This part insulates and carries three copper commutator segments on a 2.27 mm motor shaft: each is 0.4 mm thick, 7.4 mm long and 112 degrees wide, runs at 6 mm outside diameter, and has at one end a lug 1.6 mm wide that reaches out to 6 mm radius for soldering. It stands on an insulator hub 4.4 mm across, which has three slots 1.1 mm wide and 0.8 deep in line with the rotor's teeth and the segments' slits, with the coils' ends at the same level around it; a ring 2 mm long with a 5.97 mm bore is pressed over the segments beside the lugs, and the far end, 10.8 mm from the insulator, is the rotor's thrust face. Brushes rub on the copper at 6,830 rpm, the lugs are soldered in place, a stall heats everything for up to 2 seconds, and 500,000 are needed a year.

Soldering happens on the finished part, so the plastic has to keep its shape in that heat. Glass-filled PPS does, and it moulds the fine ribs and pockets in one shot.

A neck 0.8 mm high lifts the flange off the coils. The 8 mm flange has three pockets, 1.66 mm wide and 0.8 deep, that hold the lugs. The segments lie on a 5.2 mm barrel.

Ribs 0.32 mm wide stand in the slits and keep the segments apart. Where the brushes run, they end 0.2 mm below the copper, so the brushes don't touch the filled plastic until the copper has worn by that much. Under the ring they rise to the full 6 mm and help to support it.

Three dogs, 1 mm wide and 0.7 long, enter the insulator's slots. Every position in which they fit is correctly timed. The 2.25 mm bore presses on the shaft, and beyond the segments the barrel narrows to a 4.4 mm thrust face.

The model, in FreeCAD:

```python
"""Commutator hub. Its neck, z = 0, stands on the rear insulator and keeps the flange off the coils. Each lug lies in a pocket of the flange, and a rib in each slit."""

import FreeCAD as App
import Part
from FreeCAD import Vector

ROTOR_PLAY = 0.2
WASHER_T = 0.2
CAN_L = 35.5
ROTOR_SEAT = 2.25
MAGNET_L = 20
MAGNET_DEPTH = 4.5
LAMINATION_T = 0.5
LAMINATIONS = 28
POLES = 3
INSULATOR_T = 0.8
INSULATOR_HUB_D = 4.4
COIL_BUILD = 2
DOG_W, DOG_H, DOG_PLAY = 1, 0.8, 0.1
COMMUTATOR_D = 6
SEGMENT_T = 0.4
SEGMENT_L = 7.4
LUG_W = 1.6
LUG_PLAY = 0.06
LUG_POCKET = 0.8
HUB_NECK, HUB_FLANGE_D, HUB_FLANGE_T, HUB_NOSE, RIB_W, RIB_H = 0.8, 8, 1.6, 0.4, 0.32, 0.2
RING_T = 2
STACK_L = LAMINATIONS * LAMINATION_T
STACK_DEPTH = MAGNET_DEPTH + (MAGNET_L - STACK_L) / 2
INSULATOR_H = INSULATOR_T + COIL_BUILD
HUB_DEPTH = STACK_DEPTH + STACK_L + INSULATOR_H
HUB_L = CAN_L - ROTOR_PLAY - WASHER_T - HUB_DEPTH
BARREL_R = COMMUTATOR_D / 2 - SEGMENT_T
ORIGIN, AXIS = Vector(0, 0, 0), Vector(0, 0, 1)


def dogs(diameter, width, height, level=0):
    """One arm toward each tooth, so that the commutator is in time whichever way it seats."""
    arm = Part.makeBox(diameter, width, height, Vector(0, -width / 2, level))
    arms = [arm.rotated(ORIGIN, AXIS, i * 360 / POLES) for i in range(POLES)]
    # the seam of the cylinder lies between two arms
    rim = Part.makeCylinder(diameter / 2, height, Vector(0, 0, level)).rotated(ORIGIN, AXIS, 180 / POLES)
    return arms[0].multiFuse(arms[1:]).common(rim)


neck, flange, top = INSULATOR_HUB_D / 2, HUB_FLANGE_D / 2, HUB_NECK + HUB_FLANGE_T
dog_l = DOG_H - DOG_PLAY

# neck, barrel and nose, with the neck drawn down to the ends of the dogs
corners = [(0, -dog_l), (neck, -dog_l), (neck, HUB_NECK), (BARREL_R, HUB_NECK), (BARREL_R, top - LUG_POCKET + SEGMENT_L),
           (BARREL_R - HUB_NOSE, HUB_L), (0, HUB_L), (0, -dog_l)]
profile = Part.Face(Part.makePolygon([Vector(x, 0, z) for x, z in corners]))
hub = profile.revolve(ORIGIN, AXIS, 360)
gaps = Part.makeCylinder(flange, dog_l, Vector(0, 0, -dog_l))
hub = hub.cut(gaps.cut(dogs(2 * HUB_FLANGE_D, DOG_W, dog_l, -dog_l)))

# flange with its lug pockets
pockets = dogs(2 * HUB_FLANGE_D, LUG_W + LUG_PLAY, LUG_POCKET, top - LUG_POCKET).rotated(ORIGIN, AXIS, 180 / POLES)
disc = Part.makeCylinder(flange, HUB_FLANGE_T, Vector(0, 0, HUB_NECK)).cut(pockets)
hub = hub.fuse(disc)

# ribs
hub = hub.fuse(dogs(2 * (BARREL_R + RIB_H), RIB_W, SEGMENT_L - LUG_POCKET, top))
hub = hub.fuse(dogs(COMMUTATOR_D, RIB_W, RING_T, top))

hub = hub.cut(Part.makeCylinder(ROTOR_SEAT / 2, HUB_L + 2 * DOG_H + 1, Vector(0, 0, -2 * DOG_H)))

result = hub.removeSplitter()
Part.show(result)
```
